A vending kiosk doses dry ice cream toppings from three hoppers side by side at 70 mm pitch, each holding at least 0.4 litre, so 600 are needed a year. From the upright wall's front face and the auger's axis, the auger is a wire spiral 23 mm across that reaches 176 mm forward, on a hub with a 24 mm shoulder 8 to 12 mm out and a 28 mm flange behind it; toppings must fall 183 mm in front of the wall. A shelf lies 15 mm below the axis, two M4 thumb screws enter the wall 85 mm above the axis and 10 mm to each side, a lid closes the space 123 mm up, and the hopper is lifted out for washing.

Toppings have to slide down to the auger without corners that trap crumbs, and the hopper must wash clean. One moulded piece in polypropylene can do that, and 600 a year can carry a mould. Where the end walls meet the sides, four sharp inside corners would hold crumbs, so these are rounded: the radius grows from nothing 7 mm above the auger's axis to 3 mm at 16 mm, and stays 3 mm up to the rim. It grows more slowly than the sides flare, so the mould's core still draws out upward. Below 7 mm the corners stay sharp, but there the hub hole and the spout take up nearly all of the end walls.

A round trough of 12.5 mm inner radius leaves 1 mm round the auger. Above it the sides flare to a rim about 65 mm wide, which leaves 5 mm between neighbours. The room holds about 37 cm² × 12.7 cm = 0.47 litre.

The spout runs on to 183 mm. Its floor starts 0.15 mm below the trough's, so nothing catches, and its roof stands 6 mm higher than a round bore's, well clear of the auger.

Walls are 2.5 mm, but 2.3 mm on the sloping sides and 2 mm at the screw tab, and the spout thins to 1.2 mm at its end. The rounded corners are square outside, and so up to 4.8 mm thick across the diagonal. They may sink slightly, and they cool more slowly, which costs little at 600 a year. Main faces have 1° of draft and the spout 0.6°. One slide forms the spout; another forms the rear wall's 24.4 mm hub hole and the screw tab above the rim. A small flat foot rests on the shelf.

CAD program (FreeCAD, mm):

```python
"""Hopper."""

import math
import FreeCAD as App
import Part
from FreeCAD import Vector

X, Y = Vector(1, 0, 0), Vector(0, 1, 0)
SIDES = (-1, 1)
CLEAR = {3: 3.4, 4: 4.5, 5: 5.5, 6: 6.6, 8: 9}  # ISO 273 medium
SHEET = 2
BAY_Y = -100  # the upright wall's back
WALL_Y = BAY_Y - SHEET
LANE_Y = -285
TROUGH_R, HOPPER_WALL, HOPPER_HALF, HOPPER_TOP, HOPPER_Y, HOPPER_DRAFT = 15, 2.5, 33, 75, (7, 140), 1
OUTLET_RISE, OUTLET_DROP, OUTLET_DRAFT = 6, 0.15, 0.6  # the outlet's roof stands clear of the auger, and its floor a little under the trough's
HOPPER_TAB = 18  # its half width, and its height
CORNER_R, CORNER_Z, CORNER_SINK = 3, (7, 16), 0.02  # the room's corner radius grows from nothing to full between these heights; its fillings sink into the walls a little, to fuse with them
HOPPER_SCREWS = [(s * 10, HOPPER_TOP + 10) for s in SIDES]
BELOW, ABOVE = -TROUGH_R - 5, HOPPER_TOP + 5  # heights clear of the hopper, for trimming


def polar(radius, degrees):
    return radius * math.cos(math.radians(degrees)), radius * math.sin(math.radians(degrees))


def prism(points, half):
    """A prism along x, centred on x = 0, from the y and z of its corners."""
    corners = [Vector(-half, y, z) for y, z in points]
    return Part.Face(Part.makePolygon(corners + corners[:1])).extrude(X * (2 * half))


def end_y(end, s, inset, z):
    """y of a drafted end at a height."""
    return s * (inset + (HOPPER_TOP - z) * math.tan(math.radians(HOPPER_DRAFT))) - end


def hopper_side(inset):
    """x and z of the right side's ends and bends, from the trough up to the rim."""
    lean = math.tan(math.radians(HOPPER_DRAFT))
    knee_x, knee_z = HOPPER_HALF - 1 - inset, 48
    foot = polar(TROUGH_R - inset, -HOPPER_DRAFT)
    return [foot, (foot[0] + (OUTLET_RISE - foot[1]) * lean, OUTLET_RISE), (knee_x, knee_z), (knee_x + (HOPPER_TOP - knee_z) * lean, HOPPER_TOP)]


def hopper_body(inset):
    """The hopper's outside, or its room: a round trough with a short upright neck that flares to the rim, with drafted ends."""
    r = TROUGH_R - inset
    side = hopper_side(inset)
    points = [Vector(x, 0, z) for x, z in side] + [Vector(-x, 0, z) for x, z in side[::-1]]
    trough = Part.Arc(points[-1], Vector(0, 0, -r), points[0]).toShape()
    profile = Part.Face(Part.Wire(Part.makePolygon(points).Edges + [trough]))
    body = profile.extrude(Y * -(HOPPER_Y[1] + 5))
    rear, front = [[(end_y(end, s, inset, z), z) for z in (BELOW, ABOVE)] for end, s in zip(HOPPER_Y, SIDES)]
    return body.common(prism(rear + front[::-1], HOPPER_HALF + 5))


def hopper_corners():
    """Fillings that round the room's four upright corners. Their radius grows more slowly than the sides flare, so that the mould's core draws out."""
    neck, knee, rim = hopper_side(HOPPER_WALL)[1:]
    flare = (knee[0] - neck[0]) / (knee[1] - neck[1])
    start, full = [(neck[0] + (z - neck[1]) * flare, z) for z in CORNER_Z]
    corners = []
    for side in SIDES:
        for end, s in zip(HOPPER_Y, SIDES):
            sections = []
            for (x, z), r in ((start, 2 * CORNER_SINK), (full, CORNER_R), (knee, CORNER_R), (rim, CORNER_R)):
                y, inner = end_y(end, s, HOPPER_WALL, z), r - CORNER_SINK
                middle = inner - r * math.sqrt(0.5)
                # Measured from the corner into the room; what is negative lies in the walls
                outline = [(-CORNER_SINK, inner), (-1, inner), (-1, -1), (inner, -1), (inner, -CORNER_SINK), (middle, middle)]
                points = [Vector(side * (x - u), y + s * v, z) for u, v in outline]
                arc = Part.Arc(points[4], points[5], points[0]).toShape()
                sections.append(Part.Wire(Part.makePolygon(points[:5]).Edges + [arc]))
            corners.append(Part.makeLoft(sections, True, True))
    return corners


SPOUT_END, HOPPER_FOOT = LANE_Y - WALL_Y, Vector(0, -sum(HOPPER_Y) / 2, -TROUGH_R)


def hopper_tab():
    return prism([(0, HOPPER_TOP - 2), (0, HOPPER_TOP + HOPPER_TAB), (-2, HOPPER_TOP + HOPPER_TAB), (-2.3, HOPPER_TOP), (-HOPPER_Y[0] - 1, HOPPER_TOP), (-HOPPER_Y[0] - 1, HOPPER_TOP - 2)], HOPPER_TAB)


def slot(radius, y):
    """An upright slot's outline, square to y."""
    a, b = Vector(radius, y, 0), Vector(radius, y, OUTLET_RISE)
    c, d = Vector(-radius, y, OUTLET_RISE), Vector(-radius, y, 0)
    return Part.Wire([
        Part.LineSegment(a, b).toShape(),
        Part.Arc(b, Vector(0, y, OUTLET_RISE + radius), c).toShape(),
        Part.LineSegment(c, d).toShape(),
        Part.Arc(d, Vector(0, y, -radius), a).toShape(),
    ])


def outlet(radius, taper):
    """The outlet's outside, or its bore, from the inner face of the hopper's front wall."""
    start = 6 - HOPPER_Y[1]
    end_radius = radius - (start - SPOUT_END) * math.tan(math.radians(taper))
    spout = Part.makeLoft([slot(radius, start), slot(end_radius, SPOUT_END)], True, True)
    wall = [(end_y(HOPPER_Y[1], 1, HOPPER_WALL, z), z) for z in (BELOW, ABOVE)]
    return spout.cut(prism(wall + [(start + 10, ABOVE), (start + 10, BELOW)], HOPPER_HALF + 5))


def spout_bore():
    return outlet(TROUGH_R - HOPPER_WALL + OUTLET_DROP, -OUTLET_DRAFT)


def hopper_rear_holes():
    pins = [Part.makeCylinder(24.4 / 2, 14, Vector(0, 0, 0), -Y)]
    pins += [Part.makeCylinder(CLEAR[4] / 2, 3, Vector(x, 0, z), -Y) for x, z in HOPPER_SCREWS]
    return pins


hopper = hopper_body(0).multiFuse([
    outlet(TROUGH_R - 0.1, OUTLET_DRAFT),
    hopper_tab(),
    Part.makeCylinder(6 / 2, 1, HOPPER_FOOT),  # the foot that it stands on
]).removeSplitter()
hopper = hopper.cut(hopper_body(HOPPER_WALL))
hopper = hopper.multiFuse(hopper_corners()).removeSplitter()
for tool in [spout_bore()] + hopper_rear_holes():
    hopper = hopper.cut(tool)

result = hopper.removeSplitter()
Part.show(result)
```
